A side-scan sonar array, 4.2 kg and 38 mm thick, sits outside a survey vehicle's foam flank but must keep its aim to the frame. The foam shrinks and shifts by up to 3 mm at depth, so it may not carry the array. Two M10 screws pull the array towards the titanium frame plate, with about 8 kN each. Design the distance piece that goes round each screw. The plate's face and the array's back are 195 mm apart and parallel. The foam leaves a slot 32 mm wide round each screw. Reckon with twice the array's weight sideways. Four per vehicle, eight a year; sea water.

The array's aim depends on length and squareness, so this is a tube faced at both ends to 195 mm in the lathe. Grade 2 titanium matches the frame plate and doesn't corrode in a gap nobody sees.

The bore is 11 mm, an easy pass for the M10 screw. The outside is 22 mm, which leaves 5 mm to the foam on each side, more than the 3 mm it moves. The section is 285 mm², so 8 kN presses it with 28 MPa.

Twice the array's weight is 82 N, or 41 N per tube. At 214 mm from the frame that bends the joint with 9 N m. The clamped end opens only at 8000 N × 980 mm³ / 285 mm² = 27.5 N m, so the array stays put. A wider tube would hold more but come nearer the foam. The outer edges have 0.5 mm chamfers so that no burr there keeps the faces from seating. A burr on the bore's two edges would tilt the tube just the same, so each of them has a 0.3 mm chamfer.

The model, in OpenSCAD:

```openscad
// Array spacer.

$fn = 96;

PLATE = 10;
FRAME_IN = 95;
FRAME_OUT = FRAME_IN + PLATE;
ARRAY_BACK = 300;
SPACER_D = 22;
SPACER_BORE = 11;
BORE_CHAMFER = 0.3;
RIM_CHAMFER = 0.5;

length = ARRAY_BACK - FRAME_OUT;

// The half section (r, z) of a tube with its bore and rim chamfered at both ends.
module profile(bore_r, outer_r, length, bore_chamfer, rim_chamfer) {
    polygon([
        [bore_r + bore_chamfer, 0],
        [outer_r - rim_chamfer, 0],
        [outer_r, rim_chamfer],
        [outer_r, length - rim_chamfer],
        [outer_r - rim_chamfer, length],
        [bore_r + bore_chamfer, length],
        [bore_r, length - bore_chamfer],
        [bore_r, bore_chamfer]
    ]);
}

rotate_extrude()
    profile(SPACER_BORE / 2, SPACER_D / 2, length, BORE_CHAMFER, RIM_CHAMFER);
```
